Under each end of a quadcopter's deck, two opposite arm roots lie in line, 8 mm deep and 10 mm wide, with 12.6 mm between their ends. This part bridges them from below and clamps them to the 2.5 mm deck with two M3 countersunk screws (DIN 7991, heads 6 mm across) 28 mm apart. At full thrust each root brings a bending moment of about 980 N mm, which tries to lift the arms' outer ends. The ground is 6.6 mm below the roots when the craft stands, and grass and grit get there. We need 3,000 a year.

Deck and brace work as a pair, one pushed and one pulled. Their middles are about 10 mm apart if the brace is 2 mm thick, so each carries roughly 980 / 10.25 = 96 N. At a screw hole the brace keeps about 13 mm² of section, which makes 7 MPa. That suits 2 mm phenolic laminate, routed from sheet.

The outline is a plain slot shape, 10.6 mm wide, with its ends centred on the two screws. It covers the full width of the roots.

The countersinks are 5.8 mm across, slightly less than the heads. They go 1.3 mm deep and leave 0.7 mm of straight hole, with 2.4 mm of wall beside each. The heads stand 0.3 mm proud as a result, which is harmless with the ground more than 4 mm away.

The model, in CadQuery:

```python
"""End brace. Countersunk on top; it is fitted with that face down."""

import cadquery as cq

sink_d = 5.8  # takes under two thirds of a 2 mm plate
m3_clear = 3.2
brace_t = 2
rail_y = 14  # from the brace's middle to each screw
brace_r = 5.3  # round each root screw
SIDES = (-1, 1)


def make_end_brace():
    return (
        cq.Workplane("XY")
        .slot2D(2 * rail_y + 2 * brace_r, 2 * brace_r, angle=90)
        .extrude(brace_t)
        .faces(">Z")
        .workplane(origin=(0, 0, brace_t))
        .pushPoints([(0, j * rail_y) for j in SIDES])
        .cskHole(m3_clear, sink_d, 90)
    )


result = make_end_brace()
```
